Each roller of our omni wheel has a middle piece and two tapering end pieces. Please design the end piece; eight go in a robot, 16,000 a year.

It must stay fixed on a 3 mm steel pin that reaches 14 mm from the roller's middle. A hub fin fills the space up to 7.0 mm from the middle and doesn't turn. The pin's axis passes 20.9 mm from the wheel's axle, and the outside must follow the wheel's 59 mm floor circle. The next roller lies at right angles, with its axis crossing this one 20.9 mm from the middle, so the two tips share that corner.

The wheel can stand on a tip with up to 11 N. When the robot turns on the spot, that tip is dragged sideways and must slide easily on a smooth floor.

Sliding on the tip decides the material: acetal is hard and slippery, where rubber would grip. At 16,000 a year it is moulded.

The piece runs from 7.4 to 19.2 mm from the roller's middle, 0.4 mm clear of the fin. Its outside is an arc of the 59 mm circle, about 15.3 mm across at the base. The tip is rounded to 1.5 mm and clears the next roller by about 0.4 mm while both rollers are centred. Each can drift 0.4 mm along its axis before it meets a fin. If both drift into the same corner, the tips close by 2 × 0.4 × cos 45° = 0.57 mm, so they touch. They don't jam: a roller that is off the floor carries no load and slides back, and when both tips stand on the floor, it pushes them apart.

The bore is 3.1 mm with three crush ribs, 0.15 mm high. The ribs grip the pin by 0.1 mm each, so the press fit doesn't stretch the whole wall. The bore is 6.6 mm deep and ends in a shoulder, on which the pin stops.

A solid base would sink as it cools. A ring groove, 2.8 mm deep, leaves about 2 mm of wall at its mouth and a 6.6 mm hub round the bore. A 1.6 mm hole beyond the shoulder cores the tip.

CAD program (FreeCAD, mm):

```python
"""Roller cone."""

import math
import FreeCAD as App
import Part
from FreeCAD import Vector

ROOT_R = 0.6  # inside corners of the mouldings
OMNI_D = 59
ROLLER_ORBIT = 20.9
CONE_START = 7.4
CONE_END = 19.2
PIN_L = 28
ROLLER_BORE, ROLLER_RIBS, ROLLER_LEAD_IN = 3.1, 3, 0.3
ROLLER_HUB_D, CONE_TIP_CORE_D, CONE_TIP_CORE_L = 6.6, 1.6, 3
CONE_CORE = (11, 9.2, 2.8)
CRUSH_R, CRUSH_H = 0.4, 0.15  # crush ribs take up a press fit, so that the wall round it isn't stretched
TIP_R = 1.5
Z = Vector(0, 0, 1)


def roller_r(along):
    """The rollers' surface lies on the omni wheel's circle."""
    return math.sqrt((OMNI_D / 2) ** 2 - along**2) - ROLLER_ORBIT


def roller_hollow(bore_l, mouth_d, floor_d, depth):
    """The ribbed bore and the ring groove that cores a roller's end; both run up from that end at z = 0."""
    points = [
        Vector(ROLLER_HUB_D / 2, 0, 0),
        Vector(mouth_d / 2, 0, 0),
        Vector(floor_d / 2, 0, depth),
        Vector(ROLLER_HUB_D / 2 + 0.1, 0, depth),
    ]
    groove = Part.Face(Part.makePolygon(points + points[:1])).revolve(Vector(), Z, 360)
    floor_edges = [e for e in groove.Edges if isinstance(e.Curve, Part.Circle) and abs(e.Curve.Center.z - depth) < 0.001]
    groove = groove.makeFillet(ROOT_R, floor_edges)

    bore = Part.makeCylinder(ROLLER_BORE / 2, bore_l)
    bore = bore.cut(crush_ribs(ROLLER_BORE, ROLLER_RIBS, bore_l))
    lead_in = Part.makeCone(ROLLER_BORE / 2 + ROLLER_LEAD_IN, ROLLER_BORE / 2 - ROLLER_LEAD_IN, 2 * ROLLER_LEAD_IN)
    bore = bore.fuse(lead_in).removeSplitter()
    return groove.fuse(bore)


def crush_ribs(bore, count, length):
    orbit = bore / 2 - CRUSH_H + CRUSH_R
    ribs = []
    for i in range(count):
        angle = math.radians(90 + i * 360 / count)
        ribs.append(Part.makeCylinder(CRUSH_R, length, Vector(orbit * math.cos(angle), orbit * math.sin(angle), 0)))
    return ribs


middle = (CONE_START + CONE_END) / 2

# the tip's rounding touches the omni wheel's circle and the flat end
round_z = CONE_END - TIP_R
round_x = math.sqrt((OMNI_D / 2 - TIP_R) ** 2 - round_z**2) - ROLLER_ORBIT
round_start = math.atan2(round_z, round_x + ROLLER_ORBIT)
round_points = [
    Vector(round_x + TIP_R * math.cos(a), 0, round_z + TIP_R * math.sin(a))
    for a in (round_start, (round_start + math.pi / 2) / 2)
] + [Vector(round_x, 0, CONE_END)]

start = Vector(roller_r(CONE_START), 0, CONE_START)
top = Vector(0, 0, CONE_END)
bottom = Vector(0, 0, CONE_START)
section = Part.Wire([
    Part.Arc(start, Vector(roller_r(middle), 0, middle), round_points[0]).toShape(),
    Part.Arc(*round_points).toShape(),
    Part.LineSegment(round_points[-1], top).toShape(),
    Part.LineSegment(top, bottom).toShape(),
    Part.LineSegment(bottom, start).toShape(),
])
cone = Part.Face(section).revolve(Vector(), Z, 360)
cone = cone.cut(roller_hollow(PIN_L / 2 - CONE_START, *CONE_CORE).translated(bottom))
cone = cone.cut(Part.makeCylinder(CONE_TIP_CORE_D / 2, CONE_TIP_CORE_L, Vector(0, 0, PIN_L / 2)))

result = cone.removeSplitter()
Part.show(result)
```
